Design the side and rear wall for one half of a cart's drive compartment; the other half is its mirror image. It guards a steered wheel and supports the edge of the floor above.

Positions are (across from centreline, back from the bulkhead's rear face), in mm:
- The floor's edge, which the outer face follows: (1060, 0), (1060, 307), (620, 877), (0, 877).
- Height: 396 mm, from the skirt line to the floor's underside.
- The wheel unit turns about (500, 397) and sweeps a radius of 336 mm.
- An upright web, 12.7 mm thick and as high as the wall, runs back from the bulkhead at 847 to 860 mm from the centreline. It is welded to the inside of the slanted face.
- A fitter must reach the wheel unit's gear, wheel and brake from outside without lifting the floor.
- A driver's step, 700 mm long with 150 mm deep flanges, is welded to the rear and carries 1,500 N.
- Wet floors and knocks from pallets are usual.
- 10 a year, both hands together.

Three straight faces at fixed angles suit one sheet with two upright bends. That saves two corner seams where knocks land. S235 bends readily, and 9.53 mm plate takes the step: 1,500 N at up to 650 mm gives a couple of 6.5 kN over the 150 mm flanges.

The inside bend radius is 12 mm. The slanted face passes 379 mm from the steering axis, which leaves 43 mm round the sweeping wheel unit.

The access opening goes in that slanted face, the one nearest the wheel. It is 280 × 260 mm with 30 mm corner radii, centred 732 mm from the centreline, which leaves 37 mm across, or 61 mm along the plate, to the web. Four M8 threads round it hold a cover. The rear two lie only 26 mm from the bend line, over the press brake's die, so they are drilled and tapped after bending. The opening stops about 43 mm short of the rear corner, so a cover with a 28 mm lap still lies on flat plate.

The part in CadQuery (millimetres):

```python
"""Bay wall.

x counts from the centreline. The bulkhead's rear face lies at y = 1502.7, and z = 0 is the wall's mid-height.
"""

import math

import cadquery as cq

T10 = 9.53
T13 = 12.7
T19 = 19.05
BEND_R = 12
SKIRT_Z = 40
CHASSIS_X = 1060
BAY_Y = 1490
BAY_CORNER_Y = 1810
BAY_Z = 455
REAR_X, REAR_Y = 620, 2380
BAY_SLOPE = (REAR_Y - BAY_CORNER_Y) / (CHASSIS_X - REAR_X)
HATCH_X, HATCH_W, HATCH_H, HATCH_LAP = 732, 280, 260, 28  # to the drive units' gears, wheels and brakes
HATCH_SCREWS = [(u * (HATCH_W + HATCH_LAP) / 2, v * (HATCH_H + HATCH_LAP) / 2) for u in (-1, 1) for v in (-1, 1)]


def bay_edge(x):
    """The point of the slanted wall's outer face at that x."""
    return x, BAY_CORNER_Y + (CHASSIS_X - abs(x)) * BAY_SLOPE


BAY_H = BAY_Z - T19 - SKIRT_Z
HATCH = cq.Plane(origin=(*bay_edge(HATCH_X), 0), xDir=(-1, BAY_SLOPE, 0), normal=(BAY_SLOPE, 1, 0))

# The bends' sharp corners, on the outer and the inner face
side_bend = math.atan(1 / BAY_SLOPE)
rear_bend = math.atan(BAY_SLOPE)
outer_side = (CHASSIS_X, BAY_CORNER_Y)
outer_rear = (REAR_X, REAR_Y)
inner_side = (CHASSIS_X - T10, BAY_CORNER_Y - T10 * math.tan(side_bend / 2))
inner_rear = (REAR_X - T10 * math.tan(rear_bend / 2), REAR_Y - T10)

wall = (
    cq.Workplane("XY", origin=(0, 0, -BAY_H / 2))
    .polyline(
        [
            (CHASSIS_X, BAY_Y + T13),
            outer_side,
            outer_rear,
            (0, REAR_Y),
            (0, REAR_Y - T10),
            inner_rear,
            inner_side,
            (CHASSIS_X - T10, BAY_Y + T13),
        ]
    )
    .close()
    .extrude(BAY_H)
)
for corner, radius in (
    (outer_side, BEND_R + T10),
    (outer_rear, BEND_R + T10),
    (inner_side, BEND_R),
    (inner_rear, BEND_R),
):
    wall = wall.edges("|Z").edges(cq.selectors.NearestToPointSelector((*corner, 0))).fillet(radius)

opening = cq.Sketch().rect(HATCH_W, HATCH_H).vertices().fillet(30)
hatch = cq.Workplane(HATCH).placeSketch(opening).extrude(2 * T10, both=True)
screws = cq.Workplane(HATCH).pushPoints(HATCH_SCREWS).circle(8 / 2).extrude(-2 * T10)

result = wall.cut(hatch).cut(screws)
```
